- Gives a 130 g toy robot its grip on printed card maps and smooth floors.
- Fits a plastic rim 30 mm across and 5 mm wide, with a ridge 32 mm across and 1.5 mm wide round its middle.
- The wheel's opening in the body has room for 37.4 mm across and 6.6 mm wide.
- A leaning child can put 25 N on it and shove it sideways; it must stay on the rim.
- It must leave no marks on the maps and be safe in a child's mouth.
- Distance is counted from wheel turns, so the tread must run true.
- Two a robot, 200,000 a year, fitted by hand.

Silicone grips card, leaves no marks and is accepted for things that children mouth. I press it in a mould as a plain ring, 35 mm across and 5 mm wide.

The bore is 29.1 mm, so the tyre stretches 3% onto the rim and holds without glue. A groove 1 mm deep and 1.5 mm wide takes the ridge, which stops a sideways shove from rolling it off. The stretch is small enough to fit by hand.

Fitted, the ring thins slightly and runs at 30 + 5.9 / √1.03 = 35.8 mm. That is the size the step count must use, and it leaves 0.8 mm all round in the opening. The rubber is 2.95 mm thick, and 1.95 mm over the ridge.

The tread's edges are rounded by 1 mm. The mould parts at one of these shoulders, so no flash line lies on the tread to make it run unevenly.

CAD program (CadQuery, mm):

```python
"""Tyre."""

import cadquery as cq

wheel_d = 35
tyre_w = 5
tyre_edge_r = 1
rim_d = 30
ridge_d = 32
ridge_w = 1.5
tyre_stretch = 0.03


def make_tyre():
    bore = rim_d / 2 * (1 - tyre_stretch)
    return (
        cq.Workplane("XY")
        .cylinder(tyre_w, wheel_d / 2)
        .edges("%CIRCLE")
        .fillet(tyre_edge_r)
        .cut(cq.Workplane("XY").cylinder(tyre_w, bore))
        .cut(cq.Workplane("XY").cylinder(ridge_w, bore + (ridge_d - rim_d) / 2))
    )


result = make_tyre()
```
